The last housing of a robot's wrist swings about one axis (Y) and carries the turning tool flange on another (X). The datum is where the axes cross.

- Along Y: a seal sleeve, 70 mm bore, from 55 to 65 mm; a bearing, 70 mm bore, from 65 to 78; a drive ring bolted at 80 by eight M5 on a 58.5 mm circle, the first 22.5° off X, with two 4 mm dowels on that circle, along X.
- Inside that end: a 47 × 12 mm bearing from 67 to 79, and a bevel pinion 44 mm across.
- Along X: a 100 × 13 mm bearing from 67 to 80; a cap over the face at 82 with ten M4 on a 113 mm circle, 30° apart with none on Y; a 63 mm seal near 3 to 8; a bevel gear sweeping 94 mm, whose 55 mm hub turns in that seal.
- Hoses pass along X, through the gear's 50 mm bore.
- The fixed wrist beam begins at Y = 56.
- Drive torque 148 N m peak; grit outside, grease inside.
- 100 a year.

Two crossed bearing seats and a gear room between them make a hollow, lumpy shape. At 100 a year I sand cast it in A356 with one core, then bore the seats and the gear room, turn the trunnion, and face its end, the side under the cap and the side toward the beam. Aluminium keeps weight off the end of the arm.

The trunnion is 70 mm in diameter and ends at Y = 80. Its inside is bored 45 mm, so the 44 mm pinion can go in through it, and opens to 47 mm for the bearing. The M5 holes lie midway in the remaining ring, with about 3 mm of metal on each side. They are threaded 13 mm deep because the metal is soft.

The gear room is 95 mm, which leaves just over 0.5 mm around the gear. A cored wall can stray by 1 mm, so the room can't stay as cast. The wall beside the large bearing is thinnest, 5 mm, on the side that faces the wrist beam. The body stops at Y = 55, 1 mm short of the beam, which again takes a machined face. A 57 mm opening at the back lets the hoses in.

The part in CadQuery (millimetres):

```python
"""Wrist head."""

import math
import cadquery as cq


class Bolts:  # a screwed joint; grip is what lies between head and tapped face
    def __init__(self, d, length, grip, points):
        self.d, self.length, self.grip, self.points = d, length, grip, points


class Ring:  # a bearing or a shaft seal
    def __init__(self, bore, outer, width):
        self.bore, self.outer, self.width = bore, outer, width


def polar(r, angle):
    return r * math.cos(math.radians(angle)), r * math.sin(math.radians(angle))


def circle(pcd, count, start=0):
    return tuple(polar(pcd / 2, start + 360 * k / count) for k in range(count))


PITCH = {3: 0.5, 4: 0.7, 5: 0.8, 6: 1, 8: 1.25, 10: 1.5, 12: 1.75, 16: 2}
LEAD = 0.5  # lead-in chamfer
DRAFT = 2
SHIM = 0.2  # nominal; each shim is picked on the bench, by tooth contact and end play
MARK_D, MARK_DEPTH = 3, 2  # two zero marks line up across each joint and give the encoder its turn count
WRIST_BEARING = Ring(70, 100, 13)
B6005 = Ring(25, 47, 12)
BORE_SEAL = Ring(55, 63, 5)
BEAM_IN = 56
J5_GEAR_BOLTS = Bolts(5, 16, 5, circle(58.5, 8, 22.5))
TRUNNION_END = 80
BEVEL_BEARING_END = TRUNNION_END - 1  # the bearing lies under a nose of the drive ring, between two shims that are picked with the ring screwed down
BEVEL_BEARING_Y = BEVEL_BEARING_END - B6005.width
HEAD_SECTION = [(55, -33, 8), (55, 33, 8), (28, 64, 8), (-28, 64, 8), (-60, 30, 8), (-62, 0, 2), (-60, -30, 8), (-28, -64, 8), (28, -64, 8)]
HEAD_END = 82
J6_SEAT = 67
BEVEL_ROOM_D = 95
BOSS_Y = 31.5
CAP_BOLTS = Bolts(4, 16, 6.5, tuple(polar(56.5, a) for a in range(0, 360, 30) if a % 180))
DOWEL_D = 4
GEAR_DOWELS = circle(58.5, 2)
HEAD_MARK = (0, 50, 45)

HEAD_FACE = cq.Plane((HEAD_END, 0, 0), (0, 1, 0), (1, 0, 0))
TRUNNION_FACE = cq.Plane((0, TRUNNION_END, 0), (1, 0, 0), (0, 1, 0))


def outline(corners, inset, x):
    """A closed wire through convex corners (y, z, radius), moved in by inset, across the x axis."""
    points, n = [cq.Vector(0, y, z) for y, z, _ in corners], len(corners)
    sides = [(points[(k + 1) % n] - points[k]).normalized() for k in range(n)]
    place = cq.Vector(x, 0, 0)
    arcs = []
    for k in range(n):
        a, b = sides[k - 1], sides[k]
        half = math.atan2(a.cross(b).x, a.dot(b)) / 2
        inward = (b - a).normalized()
        r = max(corners[k][2] - inset, 0.5)
        tip = place + points[k] + inward * (inset / math.cos(half))
        reach = r * math.tan(half)
        arcs.append((tip - a * reach, tip + inward * (r / math.cos(half) - r), tip + b * reach))
    edges = []
    for k, arc in enumerate(arcs):
        edges.append(cq.Edge.makeThreePointArc(*arc))
        edges.append(cq.Edge.makeLine(arc[2], arcs[(k + 1) % n][0]))
    return cq.Wire.assembleEdges(edges)


def thread_depth(bolts):
    return math.ceil(bolts.length - bolts.grip + 1.5 * PITCH[bolts.d])


def drilled(face, d, depth, points):
    return cq.Workplane(face).pushPoints(points).circle(d / 2).extrude(-depth)


def tapped(body, face, bolts):
    """Tapped holes under a face, with the tap drill's run-out."""
    depth, pitch = thread_depth(bolts), PITCH[bolts.d]
    return body.cut(drilled(face, bolts.d, depth, bolts.points)).cut(
        drilled(face, bolts.d - pitch, depth + 2 * pitch, bolts.points)
    )


def head_body():
    rise = 70 * math.tan(math.radians(DRAFT))
    boss = (
        cq.Workplane("XY")
        .polyline([(0, BOSS_Y - 2), (36, BOSS_Y - 2), (45, BEAM_IN - 10), (45, BEAM_IN - 1), (0, BEAM_IN - 1)])
        .close()
        .revolve(360, (0, 0, 0), (0, 1, 0))
    )
    boss_draft = (
        cq.Workplane("YZ")
        .polyline([(BOSS_Y - 1, 0), (BOSS_Y - 1 + rise, -70), (70, -70), (70, 70), (BOSS_Y - 1 + rise, 70)])
        .close()
        .extrude(70, both=True)
    )
    shell = cq.Workplane(
        obj=cq.Solid.makeLoft(
            [outline(HEAD_SECTION, inset, x) for x, inset in ((-3, 7), (22, 0), (HEAD_END, 0))], True
        )
    )
    shell_draft = (
        cq.Workplane("XZ")
        .polyline([(-2, 0), (-2 + rise, -70), (100, -70), (100, 70), (-2 + rise, 70)])
        .close()
        .extrude(80, both=True)
    )
    return boss.intersect(boss_draft).union(shell.intersect(shell_draft))


trunnion_r = WRIST_BEARING.bore / 2
trunnion = (
    cq.Workplane("XY")
    .polyline([
        (0, BEAM_IN - 1),
        (trunnion_r, BEAM_IN - 1),
        (trunnion_r, TRUNNION_END - LEAD),
        (trunnion_r - LEAD, TRUNNION_END),
        (0, TRUNNION_END),
    ])
    .close()
    .revolve(360, (0, 0, 0), (0, 1, 0))
)

# seal seat, bevel gear room and wrist bearing seat
seal_r, room_r, bearing_r = BORE_SEAL.outer / 2, BEVEL_ROOM_D / 2, WRIST_BEARING.outer / 2
head_bore = (
    cq.Workplane("XY")
    .polyline([
        (-3, 0),
        (-3, BORE_SEAL.bore / 2 + 1),
        (3, BORE_SEAL.bore / 2 + 1),
        (3, seal_r),
        (10 - LEAD, seal_r),
        (10, seal_r + LEAD),
        (10, room_r),
        (J6_SEAT, room_r),
        (J6_SEAT, bearing_r),
        (HEAD_END - LEAD, bearing_r),
        (HEAD_END, bearing_r + LEAD),
        (HEAD_END, 0),
    ])
    .close()
    .revolve(360, (0, 0, 0), (1, 0, 0))
)

# bevel bearing seat
bevel_r = B6005.outer / 2
trunnion_bore = (
    cq.Workplane("XY")
    .polyline([
        (0, BOSS_Y + 3),
        (22.5, BOSS_Y + 3),
        (22.5, BEVEL_BEARING_Y - SHIM),
        (bevel_r, BEVEL_BEARING_Y - SHIM),
        (bevel_r, TRUNNION_END - LEAD),
        (bevel_r + LEAD, TRUNNION_END),
        (0, TRUNNION_END),
    ])
    .close()
    .revolve(360, (0, 0, 0), (0, 1, 0))
)

head = head_body().union(trunnion).cut(head_bore)
head = tapped(head, HEAD_FACE, CAP_BOLTS)
head = head.cut(trunnion_bore)
head = tapped(head, TRUNNION_FACE, J5_GEAR_BOLTS)
head = head.cut(drilled(TRUNNION_FACE, DOWEL_D, 13, GEAR_DOWELS))
head = head.cut(cq.Workplane("XY", origin=HEAD_MARK).circle(MARK_D / 2).extrude(MARK_DEPTH, both=True))

result = head
```
